We need the moving top of a camera-guided alignment stage: a work surface 160 mm square that carries 35 kg, centred up to 50 mm off the middle. Keep it below 0.8 kg.

Take the centre of the underside as datum. Four pivots stand on the centre lines, 50 mm out. Each ends in a square steel head, 21 mm wide with 4 mm corners, reaching from the underside to 5 mm above it, with four M3 threads on a 14 mm square. The heads must place the table and stop it turning on them. Around each pivot, screw heads stand up to 1.5 mm above the underside within a 19 mm radius, and swing 3° either way.

On top, the customer needs four M4 threads on a 120 mm square, two 4 mm dowel holes at x = ±60 mm, and nothing standing proud. A 35 mm light path runs through the middle. The table shifts up to 5 mm either way along both centre lines; the light path stays where it is. Dry indoor use, 300 a year.

Steel of this size and thickness would weigh about 1.7 kg, so the table is 6061, milled and anodised black, 10 mm thick.

Square pockets 21.05 mm wide and 5 mm deep take the pivot heads. They locate and clock the table without dowels, and their 3.5 mm corners clear the heads' 4 mm ones. A 0.5 mm chamfer at each mouth helps the table down. Around each pocket, a round recess 40 mm across and 2.5 mm deep passes 1 mm over the swinging screw heads.

The M3 screws go in from above. Their heads sink 3.3 mm below the work surface, which leaves 1.7 mm of metal over the pocket.

One compromise remains. The dowel holes at ±60 mm break into the pockets' outer edges, so only their upper 5 mm guides a pin all round. Below that the steel head is in the way, so dowels must be chosen to go no more than 5 mm in.

The middle opening is 50 mm across. At full shift along both centre lines the table stands 7.1 mm off the middle, where the edge of a 40 mm opening would cut 4.6 mm into the light path. At 50 mm it clears the path by 0.4 mm, and that still leaves 5 mm of metal to the round recesses.

The part in build123d (millimetres):

```python
"""Table."""

from build123d import *

M3_CLEAR = 3.4
M3_CBORE = 6
M3_CBORE_DEPTH = 3.3
LEAD_IN, SMALL_LEAD_IN = 0.3, 0.2
FIT = 0.05  # play of a pilot in its recess
TABLE_W = 160
TABLE_T = 10
CORNER, EDGE = 2, 0.5
APERTURE = 50  # clears the 35 mm light path at full shift along both centre lines
WORK_PITCH, DOWEL_PITCH, DOWEL_D = 120, 120, 4
FLANGE_PITCH = 14
SUPPORT_R = 50
SIDES = {"U": 0, "V": 180, "W": 90, "Idler": 270}
POCKET_R = 3.5
FLANGE_W = 21
FLANGE_T = 5
HEAD_ROOM_D, HEAD_ROOM_DEPTH = 40, 2.5
DOWN = (Align.CENTER, Align.CENTER, Align.MAX)


def level(z):
    return Plane.XY.offset(z)


def grid(x, y):
    """The four corners of a rectangle about the origin."""
    return [(i * x / 2, j * y / 2) for i, j in ((1, 1), (-1, 1), (-1, -1), (1, -1))]


def bore(d, depth, lead_in=0.0):
    """A flat-bottomed hole down from each current location."""
    Cylinder(d / 2, depth, align=DOWN, mode=Mode.SUBTRACT)
    if lead_in:
        Cone(d / 2, d / 2 + lead_in, lead_in, align=DOWN, mode=Mode.SUBTRACT)


def plate_outline(width):
    with BuildSketch() as outline:
        Rectangle(width, width)
        chamfer(outline.vertices(), CORNER)
        Circle(APERTURE / 2, mode=Mode.SUBTRACT)
    return outline.sketch


def support(name):
    return Rot(0, 0, SIDES[name]) * Pos(SUPPORT_R, 0, 0)


def on_base(names, points):
    """Where points laid out about the named pivots lie on the table."""
    return [tuple((support(name) * Pos(*point)).position)[:2] for name in names for point in points]


FLIP = Rot(180, 0, 0)

with BuildPart() as table:
    extrude(plate_outline(TABLE_W), TABLE_T)
    chamfer(table.edges().group_by(Axis.Z)[0] + table.edges().group_by(Axis.Z)[-1], EDGE)
    with Locations(FLIP), PolarLocations(SUPPORT_R, len(SIDES)):  # room over the pivots
        bore(HEAD_ROOM_D, HEAD_ROOM_DEPTH)
    with BuildSketch():  # square pockets that locate and clock the flanges
        with PolarLocations(SUPPORT_R, len(SIDES)):
            RectangleRounded(FLANGE_W + FIT, FLANGE_W + FIT, POCKET_R)
    extrude(amount=FLANGE_T, mode=Mode.SUBTRACT)
    ceilings = table.faces().filter_by(Plane.XY).group_by(Axis.Z)[1]
    chamfer([edge for ceiling in ceilings for edge in ceiling.inner_wires()[0].edges()], EDGE)
    with Locations(level(TABLE_T)):
        with Locations(*grid(WORK_PITCH, WORK_PITCH)):
            bore(4, TABLE_T, SMALL_LEAD_IN)
        with GridLocations(DOWEL_PITCH, 0, 2, 1):
            bore(DOWEL_D, TABLE_T, SMALL_LEAD_IN)
        with Locations(*on_base(SIDES, grid(FLANGE_PITCH, FLANGE_PITCH))):
            bore(M3_CLEAR, TABLE_T)
            bore(M3_CBORE, M3_CBORE_DEPTH, LEAD_IN)

result = table.part
```
